Each of our electric cylinders needs an end stop at both ends, in case the controller loses its position. That makes 720 a year.

It sits in the 40 mm barrel bore on the flat end of a cap, and the piston's flat face, 39.4 mm across, runs into it. At the front end the 25 mm rod passes through; at the rear, a 16 mm screw. In normal work the piston stops 6 mm short of the cap, and must not touch. A runaway at 250 mm/s brings 3.6 J, and its motor goes on pushing with up to 4050 N. The stop must absorb that without going solid, stay in place when the piston leaves, and live with grease. It must never rub on rod or barrel. The legs also find their zero position against it, slowly. And a leg is greased with its piston resting on the front stop: 4 mm from the cap, the piston's grease groove faces the nipple. The stop must then cover an air hole in the piston's face, 2.5 mm wide and 15.8 mm from the axis.

Of the 6 mm, I leave 2 mm free and fill 4. Polyurethane of 55 Shore D takes the energy in that height, resists grease, and is firm enough to serve as a zero mark.

Rubber doesn't shrink when pressed, it bulges, so the ring must not fill its space. At 37 mm outside and 27 inside it has 1.5 mm to the barrel and 1 mm to the rod. Its area is 503 mm², out of the 766 mm² between rod and bore. The space is full only when the height is down to 4 × 503 / 766 = 2.6 mm, after 1.4 mm of travel. In the softer and more usual 95 Shore A, I estimate that 3.6 J would press it by about 1 mm.

That is without the motor's push, and with it a ring of 95 Shore A would go solid. 3.6 J at 1 mm means a stiffness of 7.2 kN/mm, so that ring takes ½ × 7.2 × 1.4² = 7.1 J until its space is full. The runaway and a push of 4050 N bring 3.6 + 4.05 × 1.4 = 9.3 J. Hence the harder grade. Going by hardness, 55 Shore D is about 1.6 times as stiff, which makes 11.5 kN/mm, and can take ½ × 11.5 × 1.4² = 11.3 J. The ring then gives about 1.22 mm, where it takes ½ × 11.5 × 1.22² = 8.6 J, as much as 3.6 + 4.05 × 1.22 brings. This stiffness is an estimate too, and is still to be tested. The ring pushes back with up to 11.5 × 1.22 = 14 kN, so after a runaway the leg's ball screw and bearings should be checked.

The ring is plain and flat, so it is cut by water jet from 4 mm sheet and needs no mould. A laser would char polyurethane and give off poisonous fumes. Either face can be glued to a cap, and one part serves both ends. The ring reaches from 13.5 to 18.5 mm off the axis, so at the front it covers the piston's air hole during greasing.

The model, in OpenSCAD:

```openscad
// Buffer.

$fn = 96;

buffer_d = 37;
buffer_bore = 27;
buffer_t = 4;  // polyurethane of 55 Shore D; a softer one would go solid under the motor's push

eps = 0.01;

module ring(outside, bore, height) {
    difference() {
        cylinder(d = outside, h = height);
        translate([0, 0, -eps])
            cylinder(d = bore, h = height + 2 * eps);
    }
}

ring(buffer_d, buffer_bore, buffer_t);
```
